A drone's satellite receiver stands on a thin mast, to keep its compass away from the battery current. This piece holds the mast's lower end on the deck.

Take the deck's upper face and the mast's axis as datum. The mast is a 4 mm solid rod, its lower end 10 mm above the deck. The deck is 3 mm thick, with three 3.4 mm holes on a 9.5 mm radius for M3 x 8 screws from below. The receiver's cable goes down through an opening that starts 18 mm from the axis; keep that free.

Branches and careless hands are the worst load: reckon with 10 N sideways, 155 mm above the deck. The compass is aligned to the aircraft, so the mast must not work loose or turn. One per aircraft, 100 a year.

Ten newtons at 155 mm is 1.55 N m at the deck, so the foot needs a broad flange and a deep socket. I turn both in one piece from 6061, which is also non-magnetic, as a compass wants.

The flange is 26 mm across, well clear of the cable's opening. With the screws on a 9.5 mm radius, the knock pulls on the worst one with about 55 N. The flange is 5 mm thick because an M3 x 8 screw has exactly 5 mm left after the deck. The threads are cut right in it, with no nuts, so the screws take threadlocker against the rotors' vibration.

Above it stands an 11 mm neck, up to 28 mm. The bore is 18 mm deep, down to where the rod ends, and 4.1 mm wide, which leaves room for adhesive. The bond stops the rod turning. Over that depth the rod presses on the bore with about 6 MPa. A small chamfer at the mouth leads the rod in.

The model, in CadQuery:

```python
"""Mast foot."""

import cadquery as cq

m3 = 3
lead_in = 0.3
foot_d, foot_t, foot_neck, foot_h, foot_bore, foot_bolt_r = 26, 5, 11, 28, 18, 9.5
rod_hole = 4.1


def spun(profile):
    """A turned body from its (radius, z) outline."""
    return cq.Workplane("XZ").polyline(profile).close().revolve(360, (0, 0), (0, 1))


r, neck, bore, c = foot_d / 2, foot_neck / 2, rod_hole / 2, lead_in
part = spun([(0, 0), (r - c, 0), (r, c), (r, foot_t - c), (r - c, foot_t), (neck + 1, foot_t), (neck, foot_t + 1), (neck, foot_h - 1), (neck - 1, foot_h),
             (bore + c, foot_h), (bore, foot_h - c), (bore, foot_h - foot_bore), (0, foot_h - foot_bore)])
foot_holes = cq.Workplane("XY").polarArray(foot_bolt_r, -90, 360, 3).circle(m3 / 2).extrude(foot_t)

result = part.cut(foot_holes)
```
